Design the large gear that turns the hollow input of a robot's base reducer. It sits on a Ø60 shaft against a Ø90 flange (the datum), which has six M5 threads on a 78 mm circle. Its mate is an 18-tooth pinion of module 2, 86 mm away, with teeth from 2 mm below the datum to 20 mm above. A 60 × 78 × 10 ball bearing sits on the same shaft, 28 mm above the datum; it must keep some end float, and its inner ring is Ø66.3 outside. The gear room has a radius of 78 mm. Peak torque is 106 N m, top speed about 1,030 rpm, in grease. Quiet running and little play matter. 300 are needed each year.

Centres of 86 mm at module 2 call for 86 teeth in all, so this gear has 68. Its tip circle of 140 mm leaves 8 mm to the wall.

The teeth are 18 mm wide and lie within the pinion's 22, so small height errors cost no contact. The tooth force is 106 / 0.068 = 1,560 N. Contact stress comes to about 825 MPa, too much for soft steel, so the gear is 16MnCr5, hobbed and case-hardened. Bore and seat are ground afterwards, and the flanks too, since the teeth run at over 7 m/s.

A Ø66 hub rises to 27.5 mm. It limits the bearing's inner ring but leaves it 0.5 mm of float, and stays clear of the outer ring.

Six plain holes take M5 screws. Each carries 106 / 0.039 / 6 = 453 N, which friction under a normally tightened M5 holds, so no key is needed.

The part in CadQuery (millimetres):

```python
"""Centre gear."""

import math
import cadquery as cq

LEAD = 0.5  # lead-in chamfer
END_FLOAT = 0.5  # of a second bearing; the reducer's own bearing locates the shaft
CLEARANCE = 5.5  # M5

MODULE = 2
WHEEL_TEETH = 68
BACKLASH = 0.04
WHEEL_WIDTH = 18
WHEEL_HUB = 28 - END_FLOAT


def polar(radius, angle):
    return radius * math.cos(math.radians(angle)), radius * math.sin(math.radians(angle))


def involute(pressure):
    return math.tan(pressure) - pressure


def tooth_gap(module, teeth, backlash, past=0.3):
    """One flank of the gap between two involute teeth, as (radius, angle from the gap's middle), from the root to past the tip."""
    pitch, pressure = module * teeth / 2, math.radians(20)
    base, root, tip = pitch * math.cos(pressure), pitch - 1.25 * module, pitch + module + past
    half = (math.pi * module / 2 + backlash) / (2 * pitch)
    radii = [root + (tip - root) * (k / 4) ** 1.5 for k in range(5)]
    return [(r, math.degrees(half - involute(pressure) + involute(math.acos(base / r)))) for r in radii]


def spur_gaps(teeth, width):
    """All gaps of a spur gear that has a tooth on +x."""
    flank = tooth_gap(MODULE, teeth, BACKLASH)
    left = [polar(r, angle) for r, angle in flank]
    right = [polar(r, -angle) for r, angle in flank]
    gap = (
        cq.Workplane("XY")
        .spline(left)
        .threePointArc((flank[-1][0], 0), right[-1])
        .spline(right[::-1])
        .threePointArc((flank[0][0], 0), left[0])
        .close()
        .extrude(width)
        .val()
    )
    return (
        cq.Workplane("XY")
        .polarArray(0, 180 / teeth, 360, teeth)
        .eachpoint(lambda loc: gap.moved(loc))
    )


gear = (
    cq.Workplane("XY")
    .circle(MODULE * (WHEEL_TEETH + 2) / 2)
    .extrude(WHEEL_WIDTH)
    .edges("%CIRCLE")
    .chamfer(LEAD)
    .faces(">Z")
    .workplane()
    .circle(66 / 2)
    .extrude(WHEEL_HUB - WHEEL_WIDTH)
    .faces(">Z")
    .workplane()
    .hole(60)
)

# Break the edges of the hub and the bore
gear = gear.faces(">Z").edges("%CIRCLE").chamfer(LEAD)
gear = gear.faces("<Z").edges(cq.selectors.RadiusNthSelector(0)).chamfer(LEAD)

gear = gear.cut(spur_gaps(WHEEL_TEETH, WHEEL_WIDTH))

wheel_screws = (
    cq.Workplane("XY")
    .polarArray(78 / 2, 0, 360, 6)
    .circle(CLEARANCE / 2)
    .extrude(WHEEL_WIDTH)
)

result = gear.cut(wheel_screws)
```
